A wheelchair's headrest stands on a 16 mm square steel stem, and its pad hangs on a block of the same 16 mm section. Each has a 6.6 mm cross hole 10 mm from its end. In the usual setting the block's hole lies 67 mm ahead of the stem's hole and 57 mm above it. Riders differ, so both joints must turn for adjustment and then stay put. Design the part that joins them, used in pairs, one on each side. A 10 kg head in a 2 g kerb drop pushes back with 200 N, at worst near the pad's top edge, 78 mm above the upper hole.

The two holes lie √(67² + 57²) = 88 mm apart, and a straight flat link is the shortest way between them. A pair clamps the square bars from both sides, so each M6 screw presses two pairs of toothed rings together, and the teeth hold the angle.

The link is 20 mm wide with round ends, which keeps 6.7 mm of steel beside each 6.6 mm hole. Its thickness is 4 mm. With 200 N at the pad's top edge, the moment at the lower joint is 200 × 135 = 27 N m. Shared by two links, that gives about 53 MPa across the hole, so S355 is far from bending. Flat clamped faces, though, wouldn't stay put in such a drop. An M6 screw tightened to 10 kN, with friction of 0.15 at a mean radius of 6 mm, holds 2 × 0.15 × 10 000 × 0.006 = 18 N m, a third less than the lower joint's 27 N m. The upper joint is tightened by a hand lever 48 mm long: 100 N on it gives 4.8 N m, so about 4 kN in the screw and 7 N m of hold, less than half of the 200 × 78 = 16 N m there. So a ring of 24 radial teeth, 16 mm across, surrounds each hole. It stands 1 mm proud of the link's inner face at its edge and interlocks with teeth sunk in the bar's side.

Each lower ring takes half of the 27 N m, which is 13 500 / 6 = 2250 N at the mean radius. Its flanks slope at 45°, so they push the link off the bar with 2250 N at most, against the screw's 10 kN. At the upper joint it is 7800 / 6 = 1300 N, against 4 kN, so both joints hold. The lower ring's loaded flanks, 24 × 2.38 = 57 mm², carry (10 000 + 2250) / 2 = 6.1 kN, about 107 MPa, which S355 bears easily. The toothed joints are still to be tested in such a drop.

The designer of the stem and the block is asked to cut the matching teeth round the hole on both sides of each bar, and to keep them free of paint: 24 grooves of 90°, 0.33 mm deep at the hole's edge and 0.94 mm deep 8 mm from its centre, running out just beyond. In the usual setting, one tooth of each ring points at the other bar's hole. The links then stand 0.2 mm off the bars, so two coats of 0.08 mm don't keep the teeth apart. With its screw backed off two turns, a joint turns in steps of 15°; at the lower joint a step moves the upper hole by 23 mm. The headrest's plate, 36 mm ahead of the upper hole, stops the 48 mm lever short of a full turn, so there the lever is held and a 4 mm key backs off the screw.

Laser cutting makes outline and holes in one pass, from 5 mm plate. The inner face is milled down to 4 mm round the rings, which are dished toward their holes, and a 90° engraving cutter makes the grooves between the teeth. One groove of each ring lies on the line through both holes, so the link, turned over, meshes on the other side too. It is powder coated, but not on the teeth.

The model, in CadQuery, is the left link; the right one is the same part turned over:

```python
"""Headrest link, drawn in its place on the backrest.

The origin is the backrest's hinge, x points rearward and y up the back.
The stem's hole is at (95.1, 575) and the block's at (28, 632); z = 0 is the middle of the link's 4 mm thickness.
The teeth look to -z, toward the bars. The right link is turned over about the line through both holes.
"""

import math
import cadquery as cq


def sin(angle):
    return math.sin(math.radians(angle))


def cos(angle):
    return math.cos(math.radians(angle))


def polar(radius, angle, about=(0, 0)):
    return (about[0] + radius * cos(angle), about[1] + radius * sin(angle))


def heading(a, b):
    return math.degrees(math.atan2(b[1] - a[1], b[0] - a[0]))


CLEARANCE = {3: 3.4, 4: 4.5, 5: 5.5, 6: 6.6, 8: 9, 10: 11}  # ISO 273
HINGE_T = 4
BACK_D = 22
BACK_BEND = 480
BACK_R = 44
BACK_TURN = 75
BACK_REACH = 45
PUSH_BAR = polar(BACK_REACH + BACK_R, 90 - BACK_TURN, polar(BACK_R, 180 - BACK_TURN, (BACK_R, BACK_BEND)))
SOCKET_W = 25
SOCKET_TO = 565
SOCKET_X = PUSH_BAR[0] - (BACK_D + SOCKET_W) / 2
KNUCKLES = [(SOCKET_X, SOCKET_TO + 10), (28, 632)]
TOOTH_RING_D = 16
TOOTH_COUNT = 24
TOOTH_RISE = 1  # above the inner face, at the ring's edge
TOOTH_FLOOR = 0.1  # keeps the groove cutter off the inner face

(x0, y0), (x1, y1) = KNUCKLES
link = (
    cq.Workplane("XY", origin=((x0 + x1) / 2, (y0 + y1) / 2, 0))
    .slot2D(math.dist(*KNUCKLES) + 20, 20, heading(*KNUCKLES))
    .extrude(HINGE_T / 2, both=True)
)

r, face = TOOTH_RING_D / 2, HINGE_T / 2
# The rings are dished, so that the teeth's crests clear the floors of the bars' grooves
ring = (
    cq.Workplane("XZ")
    .polyline([(3, -face - 3 * TOOTH_RISE / r), (r, -face - TOOTH_RISE), (r, 0), (3, 0)])
    .close()
    .revolve(360, (0, 0), (0, 1))
)
floor = face + TOOTH_FLOOR
groove = (
    cq.Workplane("YZ")
    .polyline([(0, -floor), (-TOOTH_RISE, -floor - TOOTH_RISE), (TOOTH_RISE, -floor - TOOTH_RISE)])
    .close()
    .extrude(r + 1, both=True)
)
for n in range(TOOTH_COUNT // 2):  # each groove crosses the whole ring; the first lies on the line through both holes
    ring = ring.cut(groove.rotate((0, 0, 0), (0, 0, 1), heading(*KNUCKLES) + 360 * n / TOOTH_COUNT))

for x, y in KNUCKLES:
    link = link.union(ring.translate((x, y, 0)))

result = (
    link.faces(">Z")
    .workplane(origin=(0, 0, 0))
    .pushPoints(KNUCKLES)
    .hole(CLEARANCE[6])
)
```
